This is the core of a toy quadcopter, to which everything else is fixed. Sizes are in mm from the ground under its middle; the nose is at −y.

- Four diagonal arms stand on z 31, with screws from below at radii 33.6 and 39.8. Their skirts are 8.4 apart inside.
- Cell drawer: 25.8 wide, top z 34.7, front y −19.4, enters from the tail.
- Cradle: joins at z 30, screws at (±16, ±6).
- Canopy: rim z 31, about 39 × 102, with shoulders over the arms to radius 32.8; seats at (0, −38, 39.2) and (±8, 35.2, 40).
- Circuit board: underside z 39.4, on four 2.6 high grommets, bore 2.8, at (±11.2, ±6.5), squeezed 0.2.
- Switch 8.5 × 3.7 at (0, −45), lever down. Camera socket 3.5 × 6.75 at (9.6, −36). Battery socket on z 35.9, flange at y 44.
- Camera lid: front edge y −24, top z 24.6; needs a thumb-released stop.
- Load: 20 N on one foot at radius 109.5.
- 100,000 a year.

One foot's 20 N bends an arm's seat most at the arm's root, radius 26, by 20 × (109.5 − 26) = 1,670 N·mm, so the frame is injection moulded in glass-filled nylon.

The deck is only 1 mm thick, and ribs give it depth. Keels up to 3.6 mm deep run under each stub, and cheeks up to 7.2 mm high stand beside each arm's root. The drawer's tunnel breaks the deck between the arms, so two ribs cross its roof. Tunnel and screw wells open downward, so that one core forms them.

A key between each arm's skirts locates the root. The board's studs are 2.4 mm high over their posts, which sets the grommets' squeeze. Their screw holes are blind and end 1.4 mm above the tunnel, so no screw can reach the cell.

The camera's stop is a sprung tongue cut from the deck, 13.5 mm long. Its hook drops 0.95 mm in front of the lid. Lugs take the battery socket's flange, and with it the pull on the plug.

The part in CadQuery (millimetres):

```python
"""Centre frame."""

import math
import cadquery as cq

ARMS = (225, 315, 45, 135)  # front right, front left, rear left, rear right, as the pilot sits
WALL = 1.0
THIN = 0.9
DRAFT = 1
FIT = 0.2  # between mouldings that must pass each other
SCREW_D = 1.4
SHORT_SCREW = 4
COLLAR_D = 4.4
PILOT_D, CLEAR_D, BOSS_D, WELL_D, CUP_D = 1.1, 1.6, 3.2, 3.3, 5.3
PILOT_DEPTH, TIP_ROOM = 3.6, 0.6
RIM = 31  # top of the deck: arms and canopy stand on it
ARM_HALF = 5.4
ARM_ROOT = 26
STUB_END = 43
ARM_SCREWS = (33.6, 39.8)
KEY_HALF = 4.2
COCKPIT = [(-52, 2.6, 33.2), (-51, 5.6, 35.4), (-48, 9.4, 38.6), (-43, 12.6, 42.2), (-36, 15.3, 45.6), (-26, 17.6, 48.5), (-14, 19.1, 50.2), (0, 19.7, 50.5), (13, 19.7, 49.8)]
TAIL = [(3, 18.0, 48.6), (14, 18.0, 48.3), (26, 17.6, 47.2), (40, 16.6, 44.6), (51, 15.8, 41.4)]
FRONT_SHOULDER = [(13, 9.6, 44.6), (21, 9.2, 44.3), (27, 8.7, 44.0), (31, 8.2, 43.0), (34, 7.8, 41.0)]
REAR_SHOULDER = [(13, 9.4, 46.9), (21, 8.8, 46.5), (28, 8.2, 45.8), (34, 7.6, 45.0)]
COCKPIT_END, TAIL_END, SHOULDER_END = 11.5, 50, 32.8
FULLNESS, REAR_FULLNESS, SIDE_LEAN = 2.8, 3.6, 3
DECK_Z = RIM - WALL
CELL_T = 7.5
CELL_Y = -18.2
CELL_Z, SWELLING = 26.6, 0.8  # a pouch may grow by a tenth
DRAWER_Z = CELL_Z - THIN
CRADLE_Z = DRAWER_Z - THIN
BAY_HALF, BAY_FRONT, BAY_TOP, BAY_END = 13, CELL_Y - FIT - WALL, CELL_Z + CELL_T + SWELLING, 33.5
ROOF = BAY_TOP + WALL
CRADLE_SCREWS = [(x, y) for x in (-16, 16) for y in (-6, 6)]
CANOPY_SCREWS = [(0, -38, 39.2), (-8, 35.2, 40), (8, 35.2, 40)]  # x, y, seat
ROOF_WINDOWS, ROOF_WINDOW_HALF = [(-17, 3.5), (7.5, 20.5), (24.3, 31.5)], 8.5
SHELF = [(11, BAY_END), (11, 37), (4.6, 42), (4.6, 47.5)]  # half width, station: it carries the battery socket to the tail's mouth
NOSE_VENTS = [(0.5, -28, 10, 4), (7.5, -26.3, 7, 6)]  # x, y, length, width
CHEEK_Y, CHEEK = ARM_HALF + 0.3, [(31, 1), (26.5, 7.2), (12, 7.2)]  # station, height
KEEL = [(20, 1), (28, 3.6), (33, 3.6), (STUB_END, 1)]  # station, depth
RIB_T, ROOF_RIBS = 1.1, [(5.2, 2.3), (22.4, 3)]  # y, height
SLIT = 1.2  # round a sprung tongue
BOARD_T = 0.8
BOARD_Z = 39.4
BOARD_HOLES = [(x, y) for x in (-11.2, 11.2) for y in (-6.5, 6.5)]
DAMPER_T = 0.9
DAMPER_BORE = 2.8
DAMPER_SQUEEZE = 0.2
BOARD_TOP = BOARD_Z + BOARD_T
POST_TOP, STUD_TOP = BOARD_Z - DAMPER_T, BOARD_TOP + DAMPER_T - DAMPER_SQUEEZE
WAY_PITCH = 1.25
SOCKET_W = 4.25
SOCKET_H = 3.5
JACK_X = 9.6
JACK_Y = -36
JACK_W = SOCKET_W + 2 * WAY_PITCH
POWER_W = 6.4
POWER_Y = 41.5
POWER_FLANGE_Y = POWER_Y + 2.5
SWITCH_Y = -45
SWITCH_L = 8.5
SWITCH_W = 3.7
LEVER_X = 2
LEVER_Y = 1.5
LEVER_TRAVEL = 2
LID_Z = CRADLE_Z - FIT - WALL
CAMERA_FRONT = -24
CATCH_X, CATCH_ROOT, CATCH_HALF, CATCH_T, CATCH_BARB = -7.2, -37.5, 2.5, 1.4, 0.95


def lean(height, degrees=DRAFT):
    return height * math.tan(math.radians(degrees))


def post(x, y, z0, z1, d0, d1=None):
    """An upright round feature, d0 across at z0 and d1 at z1."""
    foot = cq.Vector(x, y, z0)
    if d1 is None:
        return cq.Workplane(obj=cq.Solid.makeCylinder(d0 / 2, z1 - z0, foot))
    return cq.Workplane(obj=cq.Solid.makeCone(d0 / 2, d1 / 2, z1 - z0, foot))


def slab(x0, x1, y0, y1, z0, z1, draft=0, corner=0):
    """A block of that plan at z0, which runs up to z1 and narrows by its draft."""
    plan = cq.Workplane("XY", origin=((x0 + x1) / 2, (y0 + y1) / 2, z0)).rect(abs(x1 - x0), abs(y1 - y0))
    block = plan.extrude(z1 - z0, taper=draft) if draft else plan.extrude(z1 - z0)
    return block.edges("|Z").fillet(corner) if corner else block


def opening(x, y, width, length, corner=0):
    """A block through the deck, centred on (x, y)."""
    return slab(x - width / 2, x + width / 2, y - length / 2, y + length / 2, DECK_Z, RIM, corner=corner)


def across(points, half, plane="XZ"):
    """A side profile, drawn out to both sides of its plane."""
    return cq.Workplane(plane).polyline(points).close().extrude(half, both=True)


def turned(body, angle):
    return body.rotate((0, 0, 0), (0, 0, 1), angle)


def pilot(x, y, mouth, depth):
    """The hole for a thread-forming screw, with its lead-in; a negative depth runs downward."""
    way = math.copysign(1, depth)
    hole = post(x, y, *sorted((mouth, mouth + depth)), PILOT_D)
    return hole.union(post(x, y, *sorted((mouth, mouth + 0.25 * way)), *(SCREW_D + 0.1, PILOT_D)[::int(way)]))


def running(lengths):
    """The running totals of the lengths, from 0."""
    totals = [0]
    for length in lengths:
        totals.append(totals[-1] + length)
    return totals


def span_at(totals, s):
    """The index of the span that holds s."""
    return min(sum(total <= s for total in totals), len(totals) - 1) - 1


def smooth(rows, count):
    """Rows at even steps along a curve that passes through the given rows and never overshoots them."""
    steps = [math.hypot(b[0] - a[0], max(abs(v - u) for u, v in zip(a[1:], b[1:]))) for a, b in zip(rows, rows[1:])]
    rates = [[(v - u) / h for u, v in zip(a, b)] for a, b, h in zip(rows, rows[1:], steps)]
    slopes = [rates[0], *([2 * p * q / (p + q) if p * q > 0 else 0 for p, q in zip(a, b)] for a, b in zip(rates, rates[1:])), rates[-1]]
    starts = running(steps)
    for i in range(count):
        s = starts[-1] * i / (count - 1)
        k = span_at(starts, s)
        t, h = (s - starts[k]) / steps[k], steps[k]
        ends = zip(rows[k], rows[k + 1], slopes[k], slopes[k + 1])
        yield [(1 + 2 * t) * (1 - t) ** 2 * a + t * (1 - t) ** 2 * h * p + t * t * (3 - 2 * t) * b + t * t * (t - 1) * h * q for a, b, p, q in ends]


def arch(x, half, top, foot, fullness):
    """A section across X: a full arch that stands on z = foot, its sides leaning in for draft."""
    high, spans = top - foot, 16
    tilt = min(lean(high, SIDE_LEAN), 0.3 * half)
    turns = [k * math.pi / 400 for k in range(401)]
    rise = [math.sin(t) ** (2 / fullness) if 0 < k < 400 else 0 for k, t in enumerate(turns)]
    fine = [cq.Vector(x, (half - tilt * r) * math.copysign(abs(math.cos(t)) ** (2 / fullness), math.cos(t)), foot + high * r) for t, r in zip(turns, rise)]
    run = running((b - a).Length for a, b in zip(fine, fine[1:]))
    points = [fine[0]]
    for k in range(1, spans):
        s = run[-1] * k / spans
        i = span_at(run, s)
        points.append(fine[i] + (fine[i + 1] - fine[i]) * ((s - run[i]) / (run[i + 1] - run[i])))
    points.append(fine[-1])
    ways = [cq.Vector(0, -tilt, way * high).normalized() * (run[-1] / spans) for way in (1, -1)]
    curve = cq.Edge.makeSpline(points, ways, parameters=list(range(spans + 1)), scale=False)
    return cq.Wire.assembleEdges([curve, cq.Edge.makeLine(fine[-1], fine[0])])


def vault(rows, foot=RIM - 0.5, fullness=FULLNESS, count=10):
    """A smooth body along X through rows of station, half width and top."""
    return cq.Workplane(obj=cq.Solid.makeLoft([arch(*row, foot, fullness) for row in smooth(rows, count)]))


def footprint(body, end):
    """The deck under a vault that ends at x = end."""
    standing = body.intersect(slab(-60, end, -30, 30, RIM, RIM + 30))
    return cq.Workplane(obj=cq.Solid.extrudeLinear(standing.faces("<Z").val(), cq.Vector(0, 0, -WALL)))


def frame_hollows():
    """The battery tunnel and the wells of the canopy's screws, open downward."""
    hollows = slab(-BAY_HALF - FIT, BAY_HALF + FIT, BAY_FRONT - FIT, BAY_END + 25, DECK_Z, BAY_TOP, draft=DRAFT)
    for x, y, seat in CANOPY_SCREWS:
        foot = DECK_Z if y < BAY_FRONT else BAY_TOP
        hollows = hollows.union(post(x, y, foot, seat - WALL, WELL_D + 2 * lean(seat - WALL - foot), WELL_D))
    return hollows


def rib(points):
    """A drafted rib of that side profile; it is thickest at its first point."""
    low, high = min(z for _, z in points), max(z for _, z in points)
    root, tip = (low, high) if points[0][1] == low else (high, low)
    thin = RIB_T / 2 - lean(high - low, 0.6)
    return across(points, RIB_T).intersect(across([(-RIB_T / 2, root), (RIB_T / 2, root), (thin, tip), (-thin, tip)], 60, "YZ"))


def frame_ribs():
    """Keels under each arm's stub, cheeks beside its root and ribs across the roof carry the arms' bending round the battery tunnel."""
    side = BAY_HALF + FIT + WALL
    keel = rib([(KEEL[0][0], DECK_Z), *((x, DECK_Z - depth) for x, depth in KEEL), (STUB_END, DECK_Z)])
    cheek = rib([(CHEEK[0][0], RIM), *((x, RIM + height) for x, height in CHEEK), (CHEEK[-1][0], RIM)])
    ribs = cq.Workplane()
    for angle in ARMS:
        for way in (-1, 1):
            for web, y in ((keel, ARM_HALF - RIB_T / 2), (cheek, CHEEK_Y + RIB_T / 2)):
                ribs = ribs.union(turned(web.translate((0, way * y, 0)), angle))
    ribs = ribs.cut(slab(-ROOF_WINDOW_HALF - 0.5, ROOF_WINDOW_HALF + 0.5, BAY_FRONT - 5, BAY_END, RIM, POST_TOP))
    for y, high in ROOF_RIBS:
        beam = rib([(0.15 - side, ROOF), (side - 0.15, ROOF), (side - 0.3, ROOF + high), (0.3 - side, ROOF + high)])
        ribs = ribs.union(beam.translate((0, y, 0)))
    return ribs.cut(slab(-side - FIT, side + FIT, BAY_FRONT - 2 * FIT - WALL, BAY_END, CRADLE_Z, DECK_Z))


def camera_hook():
    """It hangs from a sprung tongue of the deck and drops, square-faced, in front of the camera's lid; a thumb lifts it."""
    tip, sections = LID_Z + WALL - CATCH_BARB, []
    for z, length in ((DECK_Z, 2.5), (tip + CATCH_BARB + 0.1, 2.4), (tip, 0.7)):
        half, rear = CATCH_HALF - lean(DECK_Z - z), CAMERA_FRONT - lean(DECK_Z - z, 0.6)
        corners = [(-half, rear), (half, rear), (half, rear - length), (-half, rear - length)]
        sections.append(cq.Wire.makePolygon([cq.Vector(CATCH_X + x, y, z) for x, y in corners], close=True))
    return cq.Workplane(obj=cq.Solid.makeLoft(sections, True))


side, tongue = BAY_HALF + FIT + WALL, CAMERA_FRONT - CATCH_ROOT

# the deck: the canopy's outline and the arms' stubs
frame = turned(footprint(vault(COCKPIT, count=24), COCKPIT_END), 90)
frame = frame.union(turned(footprint(vault(TAIL), TAIL_END), 90))
front = footprint(vault(FRONT_SHOULDER), SHOULDER_END)
rear = footprint(vault(REAR_SHOULDER, fullness=REAR_FULLNESS), SHOULDER_END)
for angle in ARMS:
    frame = frame.union(turned(front if angle > 180 else rear, angle))
for angle in ARMS:
    frame = frame.union(turned(slab(0, STUB_END, -ARM_HALF, ARM_HALF, DECK_Z, RIM), angle))
frame = frame.cut(opening(0, BAY_END + 15, 2 * side + 6.6, 30))
for x, y, length, width in NOSE_VENTS:
    frame = frame.cut(opening(x, y, width, length, corner=1.5))
frame = frame.cut(opening(JACK_X, JACK_Y, SOCKET_H + 0.1, JACK_W + 0.1))
frame = frame.cut(opening(0, SWITCH_Y, LEVER_X + LEVER_TRAVEL + 1, LEVER_Y + 1, corner=0.5))
frame = frame.cut(opening(CATCH_X, CATCH_ROOT + (tongue + SLIT) / 2, 2 * (CATCH_HALF + SLIT), tongue + SLIT, corner=0.5))
frame = frame.union(opening(CATCH_X, CATCH_ROOT + tongue / 2, 2 * CATCH_HALF, tongue))
for angle in ARMS:
    for x in ARM_SCREWS:
        frame = frame.cut(turned(post(x, 0, DECK_Z, RIM, CLEAR_D), angle))

frame = frame.union(slab(-side, side, BAY_FRONT - FIT - WALL, BAY_END, RIM, ROOF, draft=DRAFT))
shelf = [(SHELF[0][0], BAY_END - 1), *SHELF[1:], *((-x, y) for x, y in SHELF[:0:-1]), (-SHELF[0][0], BAY_END - 1)]
frame = frame.union(cq.Workplane("XY", origin=(0, 0, BAY_TOP)).polyline(shelf).close().extrude(WALL))
frame = frame.union(frame_ribs())
frame = frame.union(camera_hook())
spring = across([(CATCH_ROOT - 2.4, RIM), (CAMERA_FRONT, RIM), (CAMERA_FRONT, DECK_Z + CATCH_T), (CATCH_ROOT - 1, DECK_Z + CATCH_T)], CATCH_HALF, "YZ")
frame = frame.union(spring.translate((CATCH_X, 0, 0)))
frame = frame.union(slab(CATCH_X - CATCH_HALF - SLIT, 0, CATCH_ROOT - RIB_T, CATCH_ROOT, RIM, RIM + 2.5, draft=0.6))  # ties the tongue's root to the screw cup

# the switch's pocket
half_l, half_w = SWITCH_L / 2 + 0.1, SWITCH_W / 2 + 0.1
frame = frame.union(slab(-half_l - THIN, half_l + THIN, SWITCH_Y - half_w - THIN, SWITCH_Y + half_w + THIN, RIM, RIM + 2, corner=0.5))
pocket = (
    cq.Workplane("XY", origin=(0, SWITCH_Y, RIM))
    .rect(2 * half_l, 2 * half_w)
    .workplane(offset=2)
    .rect(2 * (half_l + lean(2, 4)), 2 * (half_w + lean(2, 4)))
    .loft(ruled=True)
)
frame = frame.cut(pocket)

for x, y, seat in CANOPY_SCREWS:
    foot = RIM if y < BAY_FRONT else ROOF
    frame = frame.union(post(x, y, foot, seat, CUP_D + 2 * lean(seat - foot), CUP_D))
    frame = frame.cut(post(x, y, seat - WALL, seat, CLEAR_D))
frame = frame.cut(frame_hollows())
for y0, y1 in ROOF_WINDOWS:
    frame = frame.cut(slab(-ROOF_WINDOW_HALF, ROOF_WINDOW_HALF, y0, y1, BAY_TOP, ROOF, corner=2))
frame = frame.cut(slab(0.4 - POWER_W / 2, POWER_W / 2 - 0.4, BAY_END + 0.5, POWER_Y - 0.5, BAY_TOP, ROOF, corner=1.5))

# a key between the skirts of each arm
key = across([(ARM_ROOT + 0.5, RIM), (ARM_ROOT + 1.7, RIM), (ARM_ROOT + 1.6, RIM + 1.2), (ARM_ROOT + 0.6, RIM + 1.2)], KEY_HALF - FIT)
for angle in ARMS:
    frame = frame.union(turned(key, angle))

for x, y in BOARD_HOLES:
    frame = frame.union(post(x, y, ROOF, POST_TOP, COLLAR_D + 0.1, COLLAR_D))
    # the screw seats on a stud, which sets the damper's squeeze
    frame = frame.union(post(x, y, POST_TOP, STUD_TOP - 0.3, DAMPER_BORE + 0.06, DAMPER_BORE))
    frame = frame.union(post(x, y, STUD_TOP - 0.3, STUD_TOP, DAMPER_BORE, DAMPER_BORE - 0.3))
    frame = frame.cut(pilot(x, y, STUD_TOP, -SHORT_SCREW - TIP_ROOM))  # blind, to keep the screw off the cell

for x, y in CRADLE_SCREWS:
    top = DECK_Z + PILOT_DEPTH
    frame = frame.union(post(x, y, RIM, top, BOSS_D - 0.1, BOSS_D - 0.25))
    frame = frame.union(slab(math.copysign(side - 0.5, x), x, y - 0.9, y + 0.9, RIM, top, draft=DRAFT))
    frame = frame.cut(pilot(x, y, DECK_Z, top - DECK_Z))

# lugs that take the battery socket's flange and so the pull on its leads
for way in (-1, 1):
    for y0, y1 in ((BAY_END - 1, POWER_FLANGE_Y - 0.65), (POWER_FLANGE_Y + 0.65, SHELF[-1][1] - 0.3)):
        frame = frame.union(slab(way * (POWER_W / 2 + 0.15), way * (POWER_W / 2 + 0.15 + THIN), y0, y1, ROOF, ROOF + 2.6))

result = frame
```
